Each stride, a hip cam in a wearable walking aid pushes a roller against a spring. This part carries the roller and passes its force on. Distances run from the hip axis along the spring.

- Roller: 16 across, 12 wide, on a 5 × 18 mm pin parallel to the hip axis. Its centre is at 17.5 at rest and moves 6.0 outward.
- Channel in glass-filled nylon from 11.5 to 36: 21.9 wide and 19.8 high (along the pin) at 36, opening toward the cam by 0.55° a side.
- The cam is 6 thick, at mid-height; its lobe must pass close to the roller.
- Spring: 18 outside, 12 inside, seated at 28.2.
- A 3 mm retaining screw, parallel to the hip axis, reaches in through the top of the channel's mouth at 9.7, to 7.6 above mid-height. It keeps the part in until the cam is fitted.
- 333 N from the spring and 130 N sideways from the cam; one stride a second, greased.

Quantity: 20,000 a year.

A sliding piece under 130 N of side thrust, in a nylon channel, suits acetal: low friction, and moulded to size. Each flat side gives about 120 mm² of contact, so the mean pressure is 1.1 MPa. The thrust acts at the roller's axis, 3.8 mm nearer the cam than the middle of that area, which raises the pressure to about 2.6 MPa at the nose; greased acetal bears that.

The body runs from 11.5 to 28.2 mm, with the roller's axis between its ends, so the side thrust doesn't tip it out of the channel. It stays inside at full lift. Its taper follows the channel's, with 0.3 mm of play at rest and 0.2 mm at full lift.

Two cheeks 12.2 mm apart hold the roller with 0.2 mm of play and leave the middle open for the cam's lobe. The pin presses into 4.97 mm seats reamed through both cheeks; 360 N on 2 × 5 × 2.9 mm is 12 MPa. The upper cheek's nose also meets the retaining screw.

Behind them a 2.2 mm floor seats the spring, and two lugs on an 11.6 mm circle centre it. The mould parts through the roller's axis, so each half forms one sliding side.

The model, in FreeCAD:

```python
"""Follower."""

import math
import FreeCAD as App
import Part
from FreeCAD import Vector

DRAFT = 0.5  # degrees, on the cheeks, floor and lugs
LEAD_IN = 0.3  # taper of the spring's lugs, on the radius
MOST_EXTENSION = 25
CAM_R = 9.5
CAM_FLANK_R = 20
CAM_ENGAGES = 51
ROLLER_D = 16
ROLLER_W = 12
ROLLER_PIN_SEAT = 4.97
ROLLER_PLAY = 0.2
ROLLER_X, CAM_OFFSET, CAM_WORKS = CAM_R + ROLLER_D / 2, CAM_FLANK_R - CAM_R, math.radians(CAM_ENGAGES + MOST_EXTENSION)
LIFT = math.sqrt((CAM_FLANK_R + ROLLER_D / 2) ** 2 - (CAM_OFFSET * math.sin(CAM_WORKS)) ** 2) - CAM_OFFSET * math.cos(CAM_WORKS) - ROLLER_X
FOLLOWER_PLAY, FOLLOWER_CORNER, CHEEK_GAP, SPIGOT_L, SPIGOT_T = 0.2, 0.8, ROLLER_W + ROLLER_PLAY, 2.5, 2.2
FOLLOWER_NOSE, FOLLOWER_FLOOR, FOLLOWER_SEAT = ROLLER_X - 6, ROLLER_X + 8.5, ROLLER_X + 10.7  # the cam's lobe passes between the cheeks
CHANNEL_END = 36
CHANNEL_W = 21.9
CHANNEL_H = 19.8
CORE_DRAFT = 0.55
SPRING_SPIGOT = 11.6


def channel(x):
    """Width and height of the nylon channel, so far from the hip axis."""
    grow = 2 * (CHANNEL_END - x) * math.tan(math.radians(CORE_DRAFT))
    return CHANNEL_W + grow, CHANNEL_H + grow


def outline(w, h, r, z):
    """The follower's outline at height z: half width w, half height h at the ridges, corners of radius r."""
    slope = math.radians(DRAFT)
    cx = w - r
    cy = h - r / math.cos(slope) - cx * math.tan(slope)
    turn = math.pi / 2 - slope
    corners = []
    for sx, sy in ((1, 1), (-1, 1), (-1, -1), (1, -1)):
        points = [Vector(sx * (cx + r * math.cos(t)), sy * (cy + r * math.sin(t)), z) for t in (0, turn / 2, turn)]
        corners.append(points if sx == sy else points[::-1])
    a, b, c, d = corners
    upper, lower = Vector(0, h, z), Vector(0, -h, z)
    curves = [
        Part.Arc(*a),
        Part.LineSegment(a[2], upper),
        Part.LineSegment(upper, b[0]),
        Part.Arc(*b),
        Part.LineSegment(b[2], c[0]),
        Part.Arc(*c),
        Part.LineSegment(c[2], lower),
        Part.LineSegment(lower, d[0]),
        Part.Arc(*d),
        Part.LineSegment(d[2], a[0]),
    ]
    return Part.Wire([curve.toShape() for curve in curves])


def section(x, points):
    """Closed polygon of (y, z) points, at x."""
    corners = [Vector(x, y, z) for y, z in points]
    return Part.makePolygon(corners + corners[:1])


def lug_section(x, y):
    """Section at x of the lug centred on y."""
    inset = abs(x) * math.tan(math.radians(DRAFT))
    t, l = SPIGOT_T - inset, SPIGOT_L - inset
    return section(x, [(y - t, FOLLOWER_SEAT - l), (y + t, FOLLOWER_SEAT - l), (y + t, FOLLOWER_SEAT + l), (y - t, FOLLOWER_SEAT + l)])


def cheek_section(x, h):
    """Section at x of the two cheeks and the floor."""
    inset = abs(x) * math.tan(math.radians(DRAFT))
    gap, side = CHEEK_GAP / 2 + inset, 2 * h - inset
    nose = FOLLOWER_NOSE + inset
    half = [(gap, FOLLOWER_FLOOR + inset), (gap, nose), (side, nose), (side, FOLLOWER_SEAT - inset)]
    return section(x, half + [(-y, z) for y, z in half[::-1]])


def follower_moulding():
    """z along the spring from the hip axis, the roller's pin along y; it is moulded along x."""
    w, h = ((size - FOLLOWER_PLAY) / 2 for size in channel(FOLLOWER_NOSE + LIFT))
    lug, top = SPRING_SPIGOT / 2, FOLLOWER_SEAT + SPIGOT_L

    # they centre the spring
    cone = Part.makeCone(lug, lug - LEAD_IN, top - FOLLOWER_SEAT + 2, Vector(0, 0, FOLLOWER_SEAT - 1))
    lugs = []
    for y in (lug, -lug):
        bar = Part.makeLoft([lug_section(x, y) for x in (-lug, 0, lug)], True, True)
        lugs.append(bar.common(cone))

    height = top - FOLLOWER_NOSE
    inset = height * math.tan(math.radians(CORE_DRAFT))
    z = FOLLOWER_NOSE - 1
    body = Part.makeLoft([
        outline(w, h, FOLLOWER_CORNER, z),
        outline(w - inset, h - inset / math.cos(math.radians(DRAFT)), FOLLOWER_CORNER - inset, z + height),
    ], True, True)

    # two cheeks and the floor
    cheeks = Part.makeLoft([cheek_section(x, h) for x in (-w - 1, 0, w + 1)], True, True)
    return body.common(cheeks).fuse(lugs).removeSplitter()


pin_hole = Part.makeCylinder(ROLLER_PIN_SEAT / 2, 2 * CHANNEL_H, Vector(0, -CHANNEL_H, ROLLER_X), Vector(0, 1, 0))
follower = follower_moulding().cut(pin_hole)

result = follower
Part.show(result)
```
